Three depth cameras look out of a robot's plastic covers through openings that are larger than the cameras. This part fills the gap and holds the camera.

From the middle of the camera's face:
- The camera is 90 x 24 mm and weighs 75 g. It sits behind this part, face against it.
- Three lenses, each 10 mm across, at 0 and ±22 mm. Nothing may stand in their view.
- M3 threads at ±40 mm, for screws from the front.
- The openings measure 94 x 28 mm in one cover and 100 x 42 mm in the other two. The covers are flat around them, and one part must suit all three.
- Splashes, and wiping with detergent.
- 1,500 a year.

One flat plate can serve all three openings if it covers the largest. At 150 x 52 mm it overlaps the 100 x 42 mm opening by 25 mm at the ends and 5 mm above and below. That leaves a face for adhesive all round.

It is 2 mm ABS, cut on a steel-rule die. A 75 g camera needs no more, and thin sheet keeps the edge of the window out of the picture. The die costs little, and cuts outline, window and holes in one stroke.

The window is a slot of 66 x 16 mm with round ends. It clears the lenses by 3 mm above and below, and ends 5 mm short of the screw holes. Those are 3.4 mm across, at ±40 mm. Corners are rounded to 7 mm, so that they do not lift when the cover is wiped.

CAD program (FreeCAD, mm):

```python
"""Camera plate."""

import FreeCAD as App
import Part
from FreeCAD import Vector

Z = Vector(0, 0, 1)


def slot(length, width, height):
    """A slot with round ends, centred on the origin and standing on z = 0."""
    r = width / 2
    c = length / 2 - r
    edges = [
        Part.LineSegment(Vector(-c, -r, 0), Vector(c, -r, 0)).toShape(),
        Part.Arc(Vector(c, -r, 0), Vector(c + r, 0, 0), Vector(c, r, 0)).toShape(),
        Part.LineSegment(Vector(c, r, 0), Vector(-c, r, 0)).toShape(),
        Part.Arc(Vector(-c, r, 0), Vector(-c - r, 0, 0), Vector(-c, -r, 0)).toShape(),
    ]
    return Part.Face(Part.Wire(edges)).extrude(Z * height)


def holes(d, points, way, depth):
    return [Part.makeCylinder(d / 2, depth, p, way) for p in points]


def level(points, z):
    return [Vector(x, y, z) for x, y in points]


CAMERA_PLATE = (-75, 75, -26, 26, 7)
CAMERA_SLOT = (66, 16)
CAMERA_SCREW = 40
THIN_T = 2
CAMERA_FEET = [(-CAMERA_SCREW, 0), (CAMERA_SCREW, 0)]

u0, u1, v0, v1, r = CAMERA_PLATE
plate = Part.makeBox(u1 - u0, v1 - v0, THIN_T, Vector(u0, v0, 0))
corners = [e for e in plate.Edges if e.BoundBox.ZLength > THIN_T / 2]
plate = plate.makeFillet(r, corners)
plate = plate.cut(slot(*CAMERA_SLOT, THIN_T))
plate = plate.cut(holes(3.4, level(CAMERA_FEET, 0), Z, THIN_T))

result = plate
Part.show(result)
```
